We need 30,000 hinge pins a year for a model aircraft's retracting leg. The pin is fixed in the middle of an 11 mm wide plastic hinge block, moulded round it, and turns through 90 degrees in 5 mm bores of a plastic case; the usable bores run from 6.05 to 8.2 mm on both sides of the middle. The leg, a 3 mm wire, passes square through the middle of the pin, and must be clamped there by an M2.5 x 8 screw from either side of the case. A landing puts up to 210 N on the two bores together, and 1.1 N m tries to turn the block on the pin.

A screw thread, a bearing surface and a wire socket in one small pin call for metal. Brass C360 turns and taps freely and runs well in plastic.

The bush is 16.4 mm long, flush with the case sides. Its 4.9 mm journals have 0.1 mm of play and carry 210 / (2 × 4.9 × 1.85) = 12 MPa. At the block's side face, 105 N on a 1.5 mm lever bends the 4.9 mm tube with about 15 MPa, which is low for brass.

The middle 8 mm is knurled at 5.5 mm diameter, so the moulded block can't turn or slide on it. A 3.1 mm cross hole takes the wire, which keys the bush to the block as well. The bore is tapped M2.5 from both ends, so the clamp screw can go in from whichever side is easier to reach.

CAD program (CadQuery, mm):

```python
"""Pivot bush."""

import cadquery as cq

case_half = 8.2
strut_d = 3.1
pivot_d, pivot_play = 5, 0.1
knurl_d, knurl_l = 5.5, 8  # knurled all round and drawn smooth
clamp_d = 2.5


def turned(*profile):
    """A solid of revolution about Z through (diameter, z) points."""
    return (
        cq.Workplane("XZ")
        .polyline([(d / 2, z) for d, z in profile])
        .close()
        .revolve(360, (0, 0), (0, 1))
    )


def pivot_outline():
    """Half the pivot bush as (diameter, z), from its middle to its end."""
    d = pivot_d - pivot_play
    return [(knurl_d, knurl_l / 2), (d, knurl_l / 2), (d, case_half - 0.3), (d - 0.6, case_half), (0, case_half)]


def pivot_blank():
    half = pivot_outline()
    return turned(*[(d, -z) for d, z in reversed(half)], *half)


def make_pivot_bush():
    clamp = cq.Workplane("XY").circle(clamp_d / 2).extrude(case_half, both=True)
    strut = cq.Workplane("YZ").circle(strut_d / 2).extrude(knurl_d, both=True)
    return (
        pivot_blank()
        .cut(clamp)  # M2.5 from both ends, for the strut screw
        .cut(strut)
    )


result = make_pivot_bush()
```
